A small desktop robot arm stands on this piece, which also carries its controller. Positions are from the middle of the four posts; the arm's vertical axis is 33 mm behind that point.

- Posts: M3, at ±38.5 mm both ways, screwed from below.
- Board spacers: M3, at ±25 mm both ways, screwed from below.
- Screw heads underneath are 1.65 mm high. Stick-on rubber feet are 10 mm across and 3 mm high. On each side, three are at the front, 82, 72 and 46 mm aside and 56, 82 and 72 mm in front in that order, and one is at the rear, 44.2 mm aside and 44.2 mm behind.
- The arm and its load weigh 6.1 N. Their centre of mass moves to 64 mm in front of the datum, or to 60 mm aside and 39 mm in front. The arm must not tip. It stands free with its load within 50° of straight ahead, and folded at any angle; to reach further round or to lean back, it is screwed or strapped down.
- Users must be able to screw or strap it to a bench, with screws up to 3.5 mm.
- Room: 200 mm wide, 160 mm deep.
- Indoor use; 1,000 a year.

The centre of mass goes 64 mm forward, so a plate that ends just outside the posts would tip. Two legs splay out to 87.5 mm forward and sideways. Their foremost feet stand 82 mm in front. At 39 mm in front, the line of feet supports about 75 mm to the side, where 60 mm is needed.

The plate is routed from 5 mm ABS sheet, which needs no mould for this outline and takes knocks better than acrylic. The screw holes and narrow slots are cut in the same clamping, the slots with a 2 mm cutter for their 1 mm corners. The outline's inward corners take the cutter's radius, which touches nothing. A laser must not be used: ABS this thick melts and burns at the edge, and its fumes contain hydrogen cyanide.

Each leg has a 4 mm hole for a bench screw, with a rubber foot on either side of it, so the screw pulls the plate down between supports. Two slots of 10 × 2.5 mm beside each other take a strap down and up again. The 3 mm feet keep the screw heads off the table. The rear corners reach out to 50.5 mm to give the back feet a wide stance.

The part in CadQuery (millimetres):

```python
"""Base plate."""

import cadquery as cq

M3_HOLE = 3.4
PLATE_T = 5
PLATE_HALF = 43.5
LOBE_ROOT = 22
LOBE_OUT = 50.5
REAR_LOBE = 45
POST_XY, SPARE_XY, SPARE_D = 38.5, 31, 2.8
FOOT_XY, FOOT_AF, FOOT_SIDE, FOOT_HOLE = 64, 47, 19.5, 4
STRAP_AT, STRAP_PITCH, STRAP_L, STRAP_W, STRAP_R = 73.5, 10.5, 10, 2.5, 1
LEG_TURNS = (-135, -45)
BOARD_XY = 25


def corners(half):
    return [(x, y) for x in (-half, half) for y in (-half, half)]


def both_sides(right):
    """A closed outline from its right half."""
    return right + [(-x, y) for x, y in reversed(right)]


def lobe(tip):
    """The rear right corner of a base plate, anticlockwise."""
    root = LOBE_ROOT + LOBE_OUT - PLATE_HALF
    return [(PLATE_HALF, LOBE_ROOT), (LOBE_OUT, root), (LOBE_OUT, tip), (tip, LOBE_OUT), (root, LOBE_OUT), (LOBE_ROOT, PLATE_HALF)]


def to_front(points):
    return [(x, -y) for x, y in reversed(points)]


BASE_DRILLED = {M3_HOLE: corners(POST_XY) + corners(BOARD_XY), SPARE_D: corners(SPARE_XY)}


def base_sketch():
    near, far = FOOT_XY - FOOT_AF / 2, FOOT_XY + FOOT_AF / 2
    short, long = FOOT_XY - FOOT_SIDE / 2, FOOT_XY + FOOT_SIDE / 2
    side = [(PLATE_HALF, LOBE_ROOT), (near + PLATE_HALF - LOBE_ROOT, near), (long, near), (far, short), (far, long)]
    foot = side + [(y, x) for x, y in reversed(side)]
    return (
        cq.Workplane("XY")
        .polyline(both_sides(to_front(foot) + lobe(REAR_LOBE)))
        .close()
        .pushPoints([(-FOOT_XY, -FOOT_XY), (FOOT_XY, -FOOT_XY)])
        .circle(FOOT_HOLE / 2)  # to screw the base down
    )


plate = base_sketch().extrude(PLATE_T)

# strap slots
slots = (
    cq.Workplane("XY")
    .center(STRAP_AT, 0)
    .rarray(1, STRAP_PITCH, 1, 2)
    .rect(STRAP_L, STRAP_W)
    .extrude(PLATE_T)
    .edges("|Z")
    .fillet(STRAP_R)
)
for turn in LEG_TURNS:
    plate = plate.cut(slots.rotate((0, 0, 0), (0, 0, 1), turn))

for d, centres in BASE_DRILLED.items():
    plate = plate.faces(">Z").workplane(origin=(0, 0, 0)).pushPoints(centres).hole(d)

result = plate
```
